- Carries a roller switch over a valve spool, and holds the spool's gland and the switch's wiring in place.
- Datum: the spool's axis on the housing's rear face; x across, y up, z outward.
- Face: iron, x = ±17, y from −26 to 30, can be tapped.
- Gland: 28 mm flange flush with the face, 25 mm boss standing 6 mm proud. It must be kept from coming out.
- Switch: M12 bush, pointing down at z = 30. Its mounting face must be at y = 32, with a nut 16 mm across flats on each side. Body 17.4 x 49 mm, terminals at y = 63.
- Wiring: a 4 mm bundle comes from overhead and must be tied near x = 36, y = 76, so that no pull reaches the terminals.
- Another switch's housing stands beyond x = 15.5 for y below 18.
- Shaking of a truck, oil mist. 3,000 a year.

All three jobs fit one piece of 2 mm S355 sheet, laser cut, bent three times and painted.

The foot is 30 mm wide, which clears the housing beside it by 0.5 mm. Its 25.6 mm hole passes over the gland's boss but not over the 28 mm flange, so the foot keeps the gland in. Two M6 screws stand diagonally, at (9.5, 19.5) and (−9.5, −19.5), because the face is too narrow for them beside the gland.

The first bend turns the sheet outward at y = 32. There a 12.3 mm hole at z = 30 takes the switch's bush. The flange runs on to z = 42, so the nuts have full support.

From the flange's side a 12 mm arm leads out to x = 25, rises 42 mm and turns outward again. That brings it above the terminals. Near its tip two notches leave a neck of 9 mm, where a cable tie cannot slip along.

CAD program (OpenSCAD, mm):

```openscad
// Switch bracket.

$fn = 96;

LENGTH = 140;
ROLLER_Y = 170;
GLAND_BOSS = 25;
SHEET = 2;
END_SCREWS = [[9.5, 19.5], [-9.5, -19.5]];
BRACKET_W = 30;
BRACKET_FOOT = 26;
BRACKET_H = 32;
BRACKET_L = 42;
BEND_R = 2;
GLAND_HOLE = GLAND_BOSS + 0.6;
BUSH_HOLE = 12.3;
M6_CLEAR = 6.6;
ARM_W = 12;
STAY_Z = 17;
STAY_KNEE = 25;
TIE_BACK = 6;
TIE_NOTCH_W = 5;
TIE_NECK = 9;
AUX_STAY = [42, 42];  // rise, reach
eps = 0.01;

function arc(centre, r, from, to, steps = $fn / 4) =
    [for (i = [0:steps])
        let (a = from + (to - from) * i / steps)
        centre + r * [cos(a), sin(a)]];

// A strip that lies on the face from foot to bend, and there turns outward.
module angle_strip(foot, bend, leg, width) {
    centre = [bend - SHEET - BEND_R, SHEET + BEND_R];
    translate([-width / 2, 0, 0])
        rotate([90, 0, 90])
            linear_extrude(width)
                polygon(concat(
                    [[foot, 0]],
                    arc(centre, BEND_R + SHEET, -90, 0),
                    [[bend, leg], [bend - SHEET, leg]],
                    arc(centre, BEND_R, 0, -90),
                    [[foot, SHEET]]
                ));
}

// They keep a cable tie in its place on an arm that runs along x.
module tie_notches() {
    for (side = [-1, 1])
        translate([0, side * (TIE_NECK + TIE_NOTCH_W) / 2])
            offset(r = 0.5) offset(delta = -0.5)
                square(TIE_NOTCH_W, center = true);
}

// The stay seen facing the valve's rear face, with its root sunk into the flange.
module stay_path(rise, reach) {
    flange = BRACKET_H - SHEET / 2;
    high = flange + rise;
    root = BRACKET_W / 2 - 1;
    bend = BEND_R + SHEET / 2;
    knee_1 = [STAY_KNEE - bend, flange + bend];
    knee_2 = [STAY_KNEE + bend, high - bend];
    polygon(concat(
        [[root, flange - SHEET / 2]],
        arc(knee_1, BEND_R + SHEET, -90, 0),
        arc(knee_2, BEND_R, 180, 90),
        [[reach + 1, high - SHEET / 2], [reach + 1, high + SHEET / 2]],
        arc(knee_2, BEND_R + SHEET, 90, 180),
        arc(knee_1, BEND_R, 0, -90),
        [[root, flange + SHEET / 2]]
    ));
}

// The stay seen from above, with a rounded tip.
module stay_front(tip) {
    difference() {
        hull() {
            translate([0, -ARM_W / 2])
                square([tip - SHEET, ARM_W]);
            for (side = [-1, 1])
                translate([tip - SHEET, side * (ARM_W / 2 - SHEET)])
                    circle(SHEET);
        }
        translate([tip - TIE_BACK, 0])
            tie_notches();
    }
}

// A strip that is bent along a path at that distance from the face, and ends along x.
module tie_arm(z, rise, reach) {
    translate([0, 0, z])
        intersection() {
            linear_extrude(ARM_W + 2, center = true)
                stay_path(rise, reach);
            translate([0, BRACKET_H + rise + 1, 0])
                rotate([90, 0, 0])
                    linear_extrude(rise + SHEET + 2)
                        stay_front(reach);
        }
}

module bracket() {
    difference() {
        angle_strip(-BRACKET_FOOT, BRACKET_H, BRACKET_L, BRACKET_W);
        translate([0, 0, -eps])
            cylinder(d = GLAND_HOLE, h = SHEET + 2 * eps);
        for (at = END_SCREWS)
            translate([at[0], at[1], -eps])
                cylinder(d = M6_CLEAR, h = SHEET + 2 * eps);
        translate([0, BRACKET_H + eps, ROLLER_Y - LENGTH])
            rotate([90, 0, 0])
                cylinder(d = BUSH_HOLE, h = SHEET + 2 * eps);
    }
    tie_arm(STAY_Z, AUX_STAY[0], AUX_STAY[1]);
}

bracket();
```
